Two anti-tip rollers stand outside the rear corners of a patrol robot's base, and this part braces the ribs that carry them. The ribs are 3 mm plates with inner faces 187 either side of the centre plane and 9 mm holes 33 above the floor; each roller, centred 235 out, is held by an M8 screw that reaches 21 past the rib's inner face, and may push up with 490 N. Between the ribs a castor wheel sweeps a circle of 67 mm radius about a point 82 ahead of the rollers' axis, the robot crosses door tracks 8 high, and three are needed a year.

A roller pushes up 48 mm outside the rib's inner face, and a 3 mm plate alone would twist under that. A straight bar from rib to rib takes the moment: 490 × 0.048 = 23.5 N m.

I use 18 mm drawn 6061-T6 bar. At its weakest, where the ends are tapped M8, it has 550 mm³ of section modulus, so the stress is 43 MPa, far below yield. Bar of this size also fits the space. It leaves about 6 mm to the castor's sweep, and its underside is 24 mm above the floor, three times the height of a door track.

The length is 374 mm, exactly the distance between the ribs, so the roller screws clamp each rib against a square face and the bar holds them apart. The threads are 26 mm deep for 21 mm of screw. The drawn surface stays as it is, and the lathe only faces and taps the two ends.

The model, in CadQuery:

```python
"""Tie bar. Z runs along its axis, from one rib's inner face at z = 0 to the other's."""

import cadquery as cq

RIB_X = 187
TIE_BAR_D, TIE_BAR_TAP = 18, 26

result = (
    cq.Workplane("XY")
    .circle(TIE_BAR_D / 2)
    .extrude(2 * RIB_X)
    .faces("<Z or >Z")
    .chamfer(0.5)
    .faces(">Z")
    .workplane()
    .hole(8, TIE_BAR_TAP)
    .faces("<Z")
    .workplane()
    .hole(8, TIE_BAR_TAP)
)
```
